We need the beam that joins the two halves of a tracked wheelchair carrier, 400 a year. Measure from its middle. Two 25 mm square bars, one for each half, slide along its front face at the same height. Each is clamped by an M8 bolt at ±150, with a 13.9 mm sleeve round the bolt that enters from the back and takes the clamping force. Dowel pins, 8 × 30, at ±40, ±68 and ±96 must stand 5 mm out of the front face to guide the bars. A thin tray rests on top, 12.5 above the bars' centre line, and is held by M5 screws at ±82. Neighbouring sockets come in to ±177. The rider's weight bends the beam with up to 130 N m, and its lower face is in tension. Expect salt spray and wet sand.

The bars' height and the tray's fix a 25 mm square, so I saw it from 6061-T6 tube, 25 × 25 × 3, and anodise it against the salt. At 344 long it stays 5 mm clear of the sockets at each end.

A 3 mm wall holds less than four turns of M5 thread, so the tray gets rivet nuts in 7 mm countersunk holes in the top wall. The lower wall, in tension, has no hole at all. Beside a nut the section modulus is about 1,390 mm³, so 130 N m gives 94 MPa in compression, against a yield of 240.

Each clamp bolt has an 8.2 hole in front and a 14 hole behind. The sleeve passes the back wall and bears on the inside of the front one, so the bolt can't crush the tube. The dowels' holes are reamed to 7.98 through both walls, which holds each pin at two places. All holes are drilled in one jig.

CAD program (FreeCAD, mm):

```python
"""Cross tube, drawn along z from its middle; y is up and x points to the rear."""

import FreeCAD as App
import Part
from FreeCAD import Vector

SIDES = {-1: "left", 1: "right"}
PRESS = 0.02
TUBE_R = 1  # corners of extruded tube and bar

REAR = Vector(1, 0, 0)
FRONT = Vector(-1, 0, 0)
BAR, BAR_WALL = 25, 3
TUBE_HALF = 172
BAR_BOLT_V = 150
BAR_GUIDES_V = [40 + 28 * k for k in range(3)]
RIVET_NUT = (7, 9, 12)  # M5: hole, head and length
TRAY_SCREW_V = 82


def drilled(at, along, d, depth, sink=0):
    """A drilled hole; depth is that of its full diameter."""
    r = d / 2
    hole = Part.makeCylinder(r, depth, at, along)
    if sink:
        hole = hole.fuse(Part.makeCone(sink / 2, r, sink / 2 - r, at, along))
    return hole


def tube(size, wall, start, end):
    """A length of rectangular tube along z."""
    x, y = size
    outer = Part.makeBox(x, y, end - start, Vector(-x / 2, -y / 2, start))
    corners = [e for e in outer.Edges if e.BoundBox.ZLength > (end - start) / 2]
    outer = outer.makeFillet(TUBE_R, corners)
    inner = Part.makeBox(x - 2 * wall, y - 2 * wall, end - start,
                         Vector(wall - x / 2, wall - y / 2, start))
    return outer.cut(inner)


CROSS_TUBE_HOLES = ([drilled(Vector(0, BAR / 2, k * TRAY_SCREW_V), Vector(0, -1, 0), RIVET_NUT[0], 5, sink=RIVET_NUT[1]) for k in SIDES]
                    + [drilled(Vector(-BAR / 2, 0, k * BAR_BOLT_V), REAR, 8.2, 5) for k in SIDES]
                    + [drilled(Vector(BAR / 2, 0, k * BAR_BOLT_V), FRONT, 14, 5) for k in SIDES]
                    + [drilled(Vector(BAR / 2, 0, k * v), FRONT, 8 - PRESS, BAR + 1) for k in SIDES for v in BAR_GUIDES_V])

part = tube((BAR, BAR), BAR_WALL, -TUBE_HALF, TUBE_HALF)
for hole in CROSS_TUBE_HOLES:
    part = part.cut(hole)

result = part
Part.show(result)
```
